One screw joins the two halves of a pair of tailor's scissors, serves as their bearing and sets their tension. Yearly need: 200,000.

Heights are along the screw's axis, from the plane between the blades:

| Neighbour | Position and size |
|---|---|
| Moving blade | 0.25 to 3.1 mm; bore 6.2 mm, countersunk 0.2 mm at the top |
| Spring washer | on that blade; bore 6.4 mm |
| Nylon washer | top face at 4.1 mm; 6.6 mm bore, 11 mm outside |
| Fixed blade | -0.25 to -3.1 mm; tapped M6 x 0.75, countersunk 0.3 mm at the top |
| Thin lock nut | -3.1 to -6.1 mm |

Turning the screw must load the spring, not bottom on the fixed blade. The moving blade needs 0.02 to 0.08 mm of play. Cutting thick cloth puts up to 1,700 N sideways on the bearing. Owners adjust it with a flat screwdriver, in damp rooms. Everything must stay within 10 mm of the datum plane.

Bearing wear, side load and damp call for hardened stainless 420. The screw is cold headed and slotted, its thread is rolled, and the journal is ground after hardening.

The journal is 6.15 mm, giving 0.05 mm of play. It is 3.3 mm long and ends at 0.8 mm, which is 1.05 mm short of the fixed blade, so it cannot seat there before the spring is loaded. A cone between thread and journal leads the screw through the washers and bore.

The side load acts about 2.4 mm from the thread's support. At the 5.1 mm thread root, bending is 1,700 x 2.4 / 13 = 310 MPa, well within hardened steel.

The 12.5 mm head covers the nylon washer. Its slot is 1.2 mm wide and 1.3 mm deep, leaving 0.9 mm of head beneath. A 0.2 mm radius under the head still clears the washer's bore. At 11 mm long, the screw passes the nut by 0.8 mm.

The model, in CadQuery:

```python
"""Pivot screw. The journal ends short of the fixed blade, so that the screw sets the tension; the nut locks it there.

The head points to +Z, and z = 0 is its underside, 4.1 mm above the plane between the blades.
"""

import cadquery as cq

BORE = 6.2
PLAY = 0.05
THREAD, PITCH = 6, 0.75
HEAD_D, HEAD_H, HEAD_EDGE = 12.5, 2.2, 0.4
SLOT_W = 1.2
SLOT_DEPTH = 1.3
JOURNAL, SCREW_LENGTH, ROOT_RADIUS = 3.3, 11, 0.2
BLANK_D, LEAD_IN = THREAD - 0.65 * PITCH, 1.5 * PITCH    # the thread runs out in a cone, which leads the journal into washers and bore

result = (
    cq.Workplane("XZ")
    .moveTo(0, -SCREW_LENGTH)
    .lineTo(THREAD / 2 - PITCH / 2, -SCREW_LENGTH)
    .lineTo(THREAD / 2, -SCREW_LENGTH + PITCH / 2)
    .lineTo(THREAD / 2, -JOURNAL - LEAD_IN)
    .lineTo(BLANK_D / 2, -JOURNAL - LEAD_IN)
    .lineTo((BORE - PLAY) / 2, -JOURNAL)
    .lineTo((BORE - PLAY) / 2, -ROOT_RADIUS)
    .tangentArcPoint((ROOT_RADIUS, ROOT_RADIUS), relative=True)
    .lineTo(HEAD_D / 2, 0)
    .lineTo(HEAD_D / 2, HEAD_H - HEAD_EDGE)
    .lineTo(HEAD_D / 2 - HEAD_EDGE, HEAD_H)
    .lineTo(0, HEAD_H)
    .close()
    .revolve(360, (0, 0, 0), (0, 1, 0))
    .cut(cq.Workplane("XY", origin=(0, 0, HEAD_H)).box(2 * HEAD_D, SLOT_W, 2 * SLOT_DEPTH))
)
```
